This is the corner upright of a child's bunk bed, on the wall side at the foot end, which is on the left as one faces the wall; 5,000 are needed a year. Measure heights from the floor and depths from the post's two outer faces. Four end rails butt against one inner face and four side rails against the other, with lower edges at 23, 806, 933 and 1060 mm and bolts and dowels 16.5 mm from the outer faces. The side rails are 60 mm high. Each rail brings an M6 bolt 70 mm long, which must fill a 10 mm nut centred 25 mm inside the rail, and an 8 mm dowel that enters the post by 12 mm. Above the rail's lower edge, the end rails have the bolt at 23 mm and the dowel at 45 mm, and the side rails at 12 and 45 mm. The post may carry 2000 N down, indoors, and children brush past it.

The bolts limit the thickness: 70 mm less 30 mm to the far side of the nut leaves 40 mm. I use 38 mm square pine, moulded on four sides and cross-cut. At a bolt bore the section is 38 x 31 mm, so 2000 N gives 1.7 MPa.

The post is 1120 mm long, level with the top side rail, so little sticks up to catch clothing. Its long edges have a 2 mm radius. The saw would leave the four edges round the top end square, where a child's hand or face can meet them, so they are routed to 2 mm too. Against the top side rail this leaves a groove 2 mm wide, too narrow for a finger.

Each level has two 7 mm through bores, one from each outer face, and two 8 mm blind bores in the inner faces. The bolts cross 11 mm apart in height, which leaves 4 mm of wood between them. The dowel bores are 13 mm deep, 1 mm more than the dowel needs, so the rail's end closes on the post first. All the bores are drilled in a jig.

The part in FreeCAD (millimetres):

```python
"""Rear foot post. The origin is in the middle of its lower end, on the floor.
The outer faces are at -X and -Y; the end rails meet the +X face and the side rails the +Y face."""

import FreeCAD as App
import Part
from FreeCAD import Vector

HEIGHT = 1120
POST = 38  # square
EASE = 2  # radius on the long edges of all timber, and round the top end of the post
RAIL_SET = 16.5  # from an outer face to the line of the bolts and dowels
LEVELS = 23, 806, 933, 1060  # lower edges of the rails
SIDE_PINS = 12, 45
FOOT_PINS = 23, 45  # the bolt is raised 11 to pass the side rail's bolt with 4 of wood between
BOLT_BORE = 7
DOWEL_D = 8
DOWEL_IN_FACE = 12
DOWEL_ROOM = 1

x = y = RAIL_SET - POST / 2
bolt, dowel = FOOT_PINS
side_bolt, side_dowel = SIDE_PINS

timber = Part.makeBox(POST, POST, HEIGHT, Vector(-POST / 2, -POST / 2, 0))
long_and_top = [e for e in timber.Edges if e.BoundBox.ZMax > HEIGHT / 2]
timber = timber.makeFillet(EASE, long_and_top)

bores = []
for z in LEVELS:
    # foot rails: bores along X
    face, inward = POST / 2, Vector(-1, 0, 0)
    bores.append(Part.makeCylinder(BOLT_BORE / 2, POST, Vector(face, y, z + bolt), inward))
    bores.append(
        Part.makeCylinder(DOWEL_D / 2, DOWEL_IN_FACE + DOWEL_ROOM, Vector(face, y, z + dowel), inward)
    )

    # side rails: bores along Y
    inward = Vector(0, -1, 0)
    bores.append(Part.makeCylinder(BOLT_BORE / 2, POST, Vector(x, face, z + side_bolt), inward))
    bores.append(
        Part.makeCylinder(DOWEL_D / 2, DOWEL_IN_FACE + DOWEL_ROOM, Vector(x, face, z + side_dowel), inward)
    )

result = timber.cut(bores)
Part.show(result)
```
